Background: each side of a robot's elbow ends in a round steel pin head, greased from outside. It needs a smooth cover that sheds spatter and doesn't catch cables.

Requirements, measured outward from the arm's face on the pin's axis:
- Pin head: 140 mm diameter, from 0 to 16 mm. Six screw heads on a 100 mm circle stand 2 mm above it.
- The arm's eye round the pin is 150 mm across, with a rounded edge.
- A grease extension, 13 mm across flats, rises on the axis to 61 mm and has an M6 thread in its end. The grease nipple screwed into it has a hexagon of 7 mm across flats and must stay accessible.
- The cover comes off with the nipple alone.
- No load but knocks and brushing cables.
- Two per robot, 600 a year.

A round, closed cover at 600 a year suits metal spinning: one former and a flat blank, without a press tool. I use 1.5 mm DC01, powder-coated against rust.

The skirt is 140.8 mm inside, so the pin head centres it with 0.4 mm of play all round. Outside it measures 143.8 mm and stays within the arm's 150 mm eye. The rim stops 1 mm above the arm's face, so paint and casting skin can't hold the cap off its seat.

Inside, it is 60 mm deep, which brings the crown to rest on the grease extension. About 15 mm of straight skirt covers the pin head. From there a shoulder of 45 mm radius runs to the flat crown, easy to spin and with no edge to catch a cable.

A 6.6 mm hole in the crown takes the nipple, which clamps the cap. Its 7 mm hexagon overlaps the hole only slightly, so it must be tightened gently.

CAD program (build123d, mm):

```python
"""Pivot cap."""

import math
from functools import cache
from build123d import *

CLEAR = {3: 3.4, 5: 5.5, 6: 6.6, 8: 9, 10: 11, 12: 13.5, 16: 17.5, 20: 22}
PX = (1, 0, 0)
PY = (0, 1, 0)
PZ = (0, 0, 1)
UP = (Align.CENTER, Align.CENTER, Align.MIN)
CENTRE = [(0, 0)]
FORK_OUT = 152
PIVOT_CAP_D = 140
PIVOT_CAP_T = 16
DOME_T, DOME_D, DOME_R, DOME_POST = 1.5, PIVOT_CAP_D + 0.8, 45, 45  # the cap over each trunnion: its sheet, and inside its skirt, its shoulder and its height over the trunnion
DOME_SKIRT = FORK_OUT + 1  # where its rim lies


def facing(x, y, z, normal):
    """A plane whose normal points out of the metal, at the tool."""
    return Plane((x, y, z), x_dir=PY if normal[0] else PX, z_dir=normal)


def level(z, normal=PZ):
    return facing(0, 0, z, normal)


def boss(plane, d, height, draft=0, points=CENTRE, mode=Mode.ADD):
    with Locations(plane), Locations(*points):
        if draft:
            Cone(d / 2, d / 2 - height * math.tan(math.radians(draft)), height, align=UP, mode=mode)
        else:
            Cylinder(d / 2, height, align=UP, mode=mode)


@cache
def make_pivot_cap():
    """z runs inward from the inside of its crown, which the grease nipple holds on its extension."""
    depth = FORK_OUT + PIVOT_CAP_T + DOME_POST - DOME_SKIRT
    with BuildPart() as cap:
        for grown, mode in ((DOME_T, Mode.ADD), (0, Mode.SUBTRACT)):
            with BuildPart(mode=mode) as dome:
                boss(level(-grown), DOME_D + 2 * grown, depth + grown)
                fillet(dome.edges().sort_by(Axis.Z)[0], DOME_R + grown)
        boss(level(-DOME_T), CLEAR[6], DOME_T, mode=Mode.SUBTRACT)
    return cap.part


result = make_pivot_cap()
```
